The lid over a toy quadcopter's electronics, and the face the buyer sees. Origin: floor under the middle, front -y.

The circuit board's top is at z 28.6; its aerial rises to z 35. Four 1.7 mm tapping screws come up through it at (±10.3, 0), (0, 15.5) and (0, -16.5), tips at z 32.8, and must clamp it. A charging plug, pushed up into its jack from below, also lifts it near (-21.4, 4.4).

Guard rings of radius 42.25 stand at (±43, ±43), tops at z 33.5, with blades of radius 34 just above. Facing the middle, each has a notch 7.6 wide from z 28.8 up: leave 2.5 for leads and close the rest. Between the rings, webs with tops at z 32.5 start 32 from the middle.

A button 9.8 across, with a flange 11.4 across topping out at z 35.7, slides at (0, -8.5). Guide it, keep it in and stop it turning.

Stay under z 42. A hand may press with 50 N.

The rings leave a four-pointed star of room, so the cover is one: hollow sides drawn about the rotor axes, well clear of the blades, on a low plinth. It is moulded in ABS, stiff and glossy, with walls of about 1 mm that thicken at the four tips. The top lies at z 40.

Four bosses run down to the board and clamp it. Their 1.35 pilots get 4.2 of screw. A 50 N push is 12.5 N a boss, about 2 MPa at the narrow end. A thinner pin at (-21.4, 4.4) holds the board beside the jack.

Small tabs fill the tops of the ring notches, flush with the rings and with 0.2 of play each side. They stop at z 31.5, so the leads pass beneath.

The button runs in a collar of 10.1 bore that reaches down to z 36. Its end traps the flange with 0.3 free, and a 1 mm rib below it acts as a key. The inside corners are rounded 0.5. The rear tip is set back a little, to leave room for the gate's mark.

The model, in build123d:

```python
"""Top cover."""

import math
from build123d import *

ROTOR_PITCH = 86
ARM = ROTOR_PITCH / 2
DIAGONAL = ARM * math.sqrt(2)
HEADINGS = (45, 135, 225, 315)  # front right, front left, rear left, rear right
DRAFT = math.tan(math.radians(0.6))
PLAY = 0.2  # between two mouldings
DECK_Z = 25  # underside of rings, spokes and deck
DECK_REACH = 28.5
RING_OUT = 42.25
RING_IN = 37
RING_TOP = 33.5
RING_BEVEL_OUT = 0.6
CHANNEL_OUT = 41.2
NOTCH_W = 7.6  # leads pass from the ring to the board, over the sill and under a tab of the top cover
WEB_TOP = 32.5
JACK_REST = (-21.4, 4.4)  # frame and cover hold the board here against the plug's pull and push
REST_D = 1.4
COVER_Z = 31.5
COVER_TOP = 40
COVER_WALL = 1
PLINTH_TOP = 33.7
COVER_SIDE = [(42.4, COVER_Z), (42.42, WEB_TOP), (43.3, WEB_TOP), (43.35, 32.9), (44.1, PLINTH_TOP), (45.1, PLINTH_TOP), (45.4, 39), (46.3, COVER_TOP)]
COVER_TIP = [(31.85, COVER_Z), (31.83, WEB_TOP), (31.4, WEB_TOP), (31.35, 32.9), (30.6, PLINTH_TOP), (27.3, PLINTH_TOP), (26.2, 39), (25.3, COVER_TOP)]
ROOM_SIDE = [(44.3, COVER_Z - 1), (44.45, PLINTH_TOP - COVER_WALL), (46.15, PLINTH_TOP - COVER_WALL), (46.55, COVER_TOP - COVER_WALL)]
ROOM_TIP = [(27.5, COVER_Z - 1), (27.3, PLINTH_TOP - COVER_WALL), (23.5, PLINTH_TOP - COVER_WALL), (22, COVER_TOP - COVER_WALL)]
COVER_LAND = 31.42  # the flange's rear tip ends here, so that the gate's vestige clears the web
ROOM_BLEND = COVER_WALL / 2  # in the corners inside
BUTTON_Y = -8.5
BUTTON_D = 9.8
BUTTON_PLAY = 0.15
COLLAR_END = COVER_TOP - 4  # the cover guides the button down to here
BUTTON_FREE = 0.3  # over its flange, so that the cover never holds the switch down
BUTTON_FLANGE_Z = COLLAR_END - BUTTON_FREE - COVER_WALL
KEY_W = 1  # a rib of the cover keeps the button from turning
PILOT_D = 1.35
BOSS_D = 3.6
POSTS = [(10.3, 0), (-10.3, 0), (0, 15.5), (0, -16.5)]
BOARD_Z = 27.8
BOARD_T = 0.8
BOARD_TOP = BOARD_Z + BOARD_T


def polar(radius, angle):
    return radius * math.cos(math.radians(angle)), radius * math.sin(math.radians(angle))


ROTOR_CENTRES = [tuple(round(v) for v in polar(-DIAGONAL, heading)) for heading in HEADINGS]
ROTORS = [Location((*centre, 0), heading) for centre, heading in zip(ROTOR_CENTRES, HEADINGS)]


def spun(*profile):
    """A body of revolution about z from (radius, height) corners."""
    with BuildPart() as body:
        with BuildSketch(Plane.XZ):
            Polygon(*profile, align=None)
        revolve(axis=Axis.Z)
    return body.part


def pin(d, z0, z1):
    """A drafted round, d across at z0 and narrower at z1."""
    return spun((0, z0), (d / 2, z0), (d / 2 - DRAFT * abs(z1 - z0), z1), (0, z1))


def block(x0, x1, y0, y1, z0, z1, corner=0, lean=DRAFT):
    """A drafted block, of this outline at z0 and narrower at z1."""
    with BuildPart() as body:
        with BuildSketch(Plane.XY.offset(z0)) as outline:
            with Locations(((x0 + x1) / 2, (y0 + y1) / 2)):
                Rectangle(x1 - x0, y1 - y0)
            if corner:
                fillet(outline.vertices(), corner)
        extrude(amount=z1 - z0, taper=math.degrees(math.atan(lean)))
    return body.part


def star(side, tip):
    """A body with four hollow sides about the rotor axes and four blunt tips."""
    hollow = spun((0, side[0][1]), *side, (0, side[-1][1]))
    with BuildPart() as body:
        add(spun((0, tip[0][1]), *tip, (0, tip[-1][1])))
        with Locations(*ROTOR_CENTRES):
            add(hollow.rotate(Axis.Z, 20), mode=Mode.SUBTRACT)
    return body.part


def cover_tab():
    """Fills the top of a ring's notch, flush with the ring."""
    inner, outer = CHANNEL_OUT + 0.05, RING_OUT - 0.05
    ring = spun((inner, COVER_Z), (RING_OUT + 0.6, COVER_Z), (RING_OUT + 0.6, WEB_TOP), (outer, WEB_TOP), (outer - 0.02, RING_TOP - RING_BEVEL_OUT),
                (outer - RING_BEVEL_OUT, RING_TOP), (inner + 0.03, RING_TOP))
    with BuildPart() as tab:
        add(ring.rotate(Axis.Z, 180))
        add(block(RING_IN, RING_OUT + 1, PLAY - NOTCH_W / 2, NOTCH_W / 2 - PLAY, COVER_Z, RING_TOP + 1), mode=Mode.INTERSECT)
    return tab.part


def button_collar():
    """The collar that guides the button, tied to the front boss, and the key that runs on down that boss."""
    ceiling, hole, boss = COVER_TOP - COVER_WALL, BUTTON_D / 2 + BUTTON_PLAY, POSTS[-1][1] - BUTTON_Y + BOSS_D / 2
    with BuildPart() as collar:
        add(pin(2 * (hole + COVER_WALL), ceiling, COLLAR_END))
        add(block(-BOSS_D / 3, BOSS_D / 3, boss - 0.7, -hole - 0.3, ceiling, COLLAR_END))
        add(block(-KEY_W / 2, KEY_W / 2, boss - 0.4, -hole - 0.1, COLLAR_END, BUTTON_FLANGE_Z - 1))
    return collar.part


def cover_room():
    """The cover's inside, rounded under the top, under the plinth and up the tips."""
    with BuildPart() as room:
        add(star(ROOM_SIDE, ROOM_TIP))
        ceiling, plinth = (room.faces().filter_by(Plane.XY).filter_by_position(Axis.Z, z - 0.01, z + 0.01)[0] for z in (COVER_TOP - COVER_WALL, PLINTH_TOP - COVER_WALL))
        upright = room.edges().filter_by(lambda edge: abs((edge @ 0).Z - (edge @ 1).Z) > 1)
        fillet([*ceiling.edges(), *plinth.outer_wire().edges(), *upright], ROOM_BLEND)
    return room.part


def gate_relief():
    """What is taken off the flange's rear tip."""
    with BuildPart() as relief:
        add(spun((COVER_LAND, COVER_Z), (ARM, COVER_Z), (ARM, WEB_TOP), COVER_TIP[2]))
        add(block(-6, 6, DECK_REACH, ARM, DECK_Z, COVER_TOP), mode=Mode.INTERSECT)
    return relief.part


outside, room, relief, tab, collar = star(COVER_SIDE, COVER_TIP), cover_room(), gate_relief(), cover_tab(), button_collar()
ceiling, hole = COVER_TOP - COVER_WALL, BUTTON_D / 2 + BUTTON_PLAY
with BuildPart() as cover:
    add(outside)
    add(room, mode=Mode.SUBTRACT)
    add(relief, mode=Mode.SUBTRACT)
    with Locations(*ROTORS):
        add(tab)
    with Locations((0, BUTTON_Y)):
        add(collar)
        add(spun((0, COLLAR_END), (hole + 0.2, COLLAR_END), (hole + 0.03, COLLAR_END + 0.3), (hole, COVER_TOP - 0.3), (hole + 0.3, COVER_TOP), (0, COVER_TOP)), mode=Mode.SUBTRACT)
    with Locations(*POSTS):
        add(pin(BOSS_D, ceiling, BOARD_TOP))
        add(spun((0, BOARD_TOP), (PILOT_D / 2 + 0.3, BOARD_TOP), (PILOT_D / 2 + 0.02, BOARD_TOP + 0.3), (PILOT_D / 2 - 0.08, ceiling), (0, ceiling)), mode=Mode.SUBTRACT)
    with Locations(JACK_REST):
        add(pin(REST_D, PLINTH_TOP - COVER_WALL, BOARD_TOP))

result = cover.part
```
